A thermoelectric module dries our cabinet's air, and its hot side needs a heat sink. Take about 22 W of heat: 19 W electrical and an estimated 3 W pumped. A cut-out on the sink opens at 70 °C; in a 40 °C room, the warmest the cabinet is meant for, it must stay shut.

Datum is the centre of the module's 40 x 40 mm hot face, which is upright. Two M4 screws, 25 mm to the left and right, clamp the sink with 500 N each. They run to the cold side, so they must not carry heat across; insulating washers of 10 mm diameter sit under their springs. The cut-out is 7 mm wide and held by an M3 screw, 35 mm to one side and level with the clamps.

A 60 mm fan blows squarely at the sink from a wall 28 mm away. The air leaves through vents to the left and right. Module leads pass 36.5 mm above the centre, and a screwdriver must pass 57 mm to one side. We build 2,000 a year.

Air arrives square to the sink and leaves to the left and right, so the fins run horizontally along its 100 mm length. That length lets the screwdriver pass. The 66.2 mm height stays under the module's leads, and the 26 mm depth clears the fan's wall.

One constant section suits extrusion in 6063, sawn to length, drilled and tapped. The fins are 1.2 mm thick and 20 mm high at 5 mm pitch. Their gaps are 3.8 mm, about 5:1, which a die can hold. The two middle fins are left out. This opens a 13.8 mm channel for the clamp washers and the cut-out.

Twelve fins give 12 x 2 x 20 x 100 = 48,000 mm². At an assumed 25 W/m²K, 22 W warms them about 18 K, or to some 58 °C in a 40 °C room, 12 K below the cut-out. This is still to be tested.

The 6 mm base spreads the module's heat, holds the M3 thread and stays flat under the clamps. The clamp holes are 5 mm, so the M4 screws stand clear of the hot metal.

The part in build123d (millimetres):

```python
"""Hot sink, drawn lying on the module's hot face, with the origin at that face's centre.

X runs along the fins, Y points up as fitted, and Z points from the module to the fan.
"""

from math import radians, tan
from build123d import *

CLAMP_X = 25
CLAMP_HOLE = 5
CUTOUT_X = -35
HOT_L, HOT_BASE, HOT_FIN, HOT_PITCH, HOT_COUNT = 100, 6, (1.2, 20), 5, 14


class Round(BasePartObject):
    """A cylinder from z0 to z1, or a cone that narrows toward z1."""

    def __init__(self, d, z0, z1, angle=0, mode=Mode.ADD):
        plane, height = Plane((0, 0, z0), z_dir=(0, 0, z1 - z0)), abs(z1 - z0)
        tip = d / 2 - height * tan(radians(angle))
        super().__init__(Solid.make_cone(d / 2, tip, height, plane) if angle else Solid.make_cylinder(d / 2, height, plane), mode=mode)


def comb(width, base, fin, places):
    """The section of a finned sink, its flat face on v = 0."""
    points = [(width / 2, base), (width / 2, 0), (-width / 2, 0), (-width / 2, base)]
    for u in places:
        points += [(u - fin[0] / 2, base), (u - fin[0] / 2, base + fin[1]), (u + fin[0] / 2, base + fin[1]), (u + fin[0] / 2, base)]
    points = [(round(u, 6), v) for u, v in points]
    return [p for p in points if points.count(p) == 1]


HOT_FINS = [(i - (HOT_COUNT - 1) / 2) * HOT_PITCH for i in range(HOT_COUNT)]
HOT_SECTION = comb(2 * HOT_FINS[-1] + HOT_FIN[0], HOT_BASE, HOT_FIN, [u for u in HOT_FINS if abs(u) > HOT_PITCH])
CLAMPS = [(-CLAMP_X, 0), (CLAMP_X, 0)]

with BuildPart() as sink:
    with BuildSketch(Plane.YZ):
        Polygon(*HOT_SECTION, align=None)
    extrude(amount=HOT_L / 2, both=True)
    with Locations((CUTOUT_X, 0)):
        Round(3, 0, HOT_BASE, mode=Mode.SUBTRACT)
    with Locations(CLAMPS):
        Round(CLAMP_HOLE, 0, HOT_BASE, mode=Mode.SUBTRACT)

result = sink.part
```
